Under the lower bearing of a drone's lift motor, something has to hold the shaft down: the propeller pulls upward with up to 125 N, and all of that must pass from the shaft's end into the bearing's inner ring.

The ring runs from 15 to 17.9 mm in diameter. The outer ring, which stands still, begins at 18.3 mm. The shaft ends 0.8 mm above the ring's lower face and has an M5 thread. Around this spot the motor's base has a 25 mm bore. The plate on which the motor stands lies 5 mm below the ring's face, and nothing that turns may touch it.

The place is damp, and can't be inspected without taking the motor off. Yearly need: 800.

Only 5 mm of height is free, and a cap head on an M5 screw would fill it alone. So the screw is countersunk and the washer made just thick enough to swallow its head: 3.5 mm, with a cone 3 mm deep and 0.5 mm of straight bore above it. Washer and screw together then stay 1.5 mm clear of the plate below.

The outside is 17.5 mm. That covers the inner ring from 15 mm almost to its edge, yet leaves 0.4 mm a side to the stationary ring. Since the shaft stops short of the ring's face, the washer spans the gap and clamps the ring firmly. At this thickness 125 N is a small load.

It is turned in 303 stainless, which won't rust out of sight, and tumbled to take off the burrs, since a loose one could end up in the bearing.

CAD program (build123d, mm):

```python
"""End washer. Its countersunk underside lies on z = 0; the bearing's inner ring rests on its upper face, at z = 3.5."""

from build123d import *

HIGH = (Align.CENTER, Align.CENTER, Align.MAX)


def countersinks(d, points, z, up=True):
    """Seats for ISO 10642 heads, 2.24 d across, in a face that looks up or down."""
    with Locations(*[Location((x, y, z), (0 if up else 180, 0, 0)) for x, y in points]):
        Cone(0.1, 1.12 * d + 0.05, 1.12 * d - 0.05, align=HIGH, mode=Mode.SUBTRACT)


def tube(outer, bore, length, z=0):
    with BuildPart() as piece:
        with BuildSketch(Plane.XY.offset(z)):
            Circle(outer / 2)
            Circle(bore / 2, mode=Mode.SUBTRACT)
        extrude(amount=length)
    return piece.part


END_WASHER = (17.5, 5.3, 3.5)  # it carries the whole thrust

with BuildPart() as piece:
    add(tube(*END_WASHER))
    countersinks(5, [(0, 0)], 0, up=False)

result = piece.part
```
